- Holds a bundle of four motor leads upright, where they come up through the middle of a robot's turning base.
- Fixed to a cast boss, about 29 × 57 mm, with two M6 threads 32 mm apart, 12 mm deep. Datum: midway between them, on the boss.
- The bundle is 28 mm across. Its centre must stand 40 mm from the line of the screws, toward the base's axis, and be gripped about 50 mm above the boss.
- Its rubber-lined clip is bought: one M6 screw, 23 mm to the side of the bundle's centre, which lies 16 mm off the clip's mounting face.
- The leads below twist by up to 180° each way, so the clip sees a small, reversing pull.
- 400 a year, in a dusty workshop.

The loads are small, and the shape is a foot with an upright wall. One laser-cut blank of 3 mm DC01 with a single 90° bend does it, and is painted black.

The clip's mounting face must stand 40 − 16 = 24 mm from the screws' line. The bend puts the wall's outer face there. On the other side the foot runs 12 mm past the screws, and narrows to 52 mm there.

The wall is 64 mm wide and about 63 high. Its one hole is 52 mm above the boss and 23 mm to the side, which brings the bundle's centre back to the middle. An M6 clinch nut is pressed in from the inside of the bend, so the clip can be opened and shut from the front with one tool, and no nut has to be held behind the wall.

The foot's two holes are 6.6 mm. Their screw heads stay clear of the bend.

The model, in CadQuery:

```python
"""Lead bracket."""

import math
import cadquery as cq

CLEAR = {3: 3.4, 4: 4.5, 5: 5.5, 6: 6.6, 8: 9, 10: 11, 12: 13.5, 16: 17.5}
CLINCH = {4: (5.4, 7.9, 2), 5: (6.4, 8.7, 2), 6: (8.7, 11, 4)}               # self-clinching nuts: hole, body, height

GUIDE_SCREWS = ((0, -16), (0, 16))
BUNDLE_CLIP = (6, 15, ((23, 28),))
BUNDLE_H = 46

t = 3
reach = 18                    # from the origin to the bend
top = 2 * t + BUNDLE_H + 11
s = math.sqrt(0.5)

base = (
    cq.Workplane("XY")
    .polyline([(-reach, -32), (12, -26), (12, 26), (-reach, 32)])
    .close()
    .extrude(t)
    .edges("|Z and >X")
    .fillet(5)
)

# Bends have a radius of t.
flap = (
    cq.Workplane("XZ")
    .moveTo(-reach, 0)
    .threePointArc((-reach - 2 * t * s, 2 * t - 2 * t * s), (-reach - 2 * t, 2 * t))
    .lineTo(-reach - 2 * t, top)
    .lineTo(-reach - t, top)
    .lineTo(-reach - t, 2 * t)
    .threePointArc((-reach - t * s, 2 * t - t * s), (-reach, t))
    .close()
    .extrude(32, both=True)
    .edges("|X and >Z")
    .fillet(6)
)

guide_holes = cq.Workplane("XY").pushPoints(GUIDE_SCREWS).circle(CLEAR[6] / 2).extrude(t)
clip_hole = (
    cq.Workplane("YZ", origin=(-reach - 2 * t, 0, 0))
    .center(BUNDLE_CLIP[2][0][0], 2 * t + BUNDLE_H)
    .circle(CLINCH[6][0] / 2)
    .extrude(t)
)

result = base.union(flap).cut(guide_holes).cut(clip_hole)
```
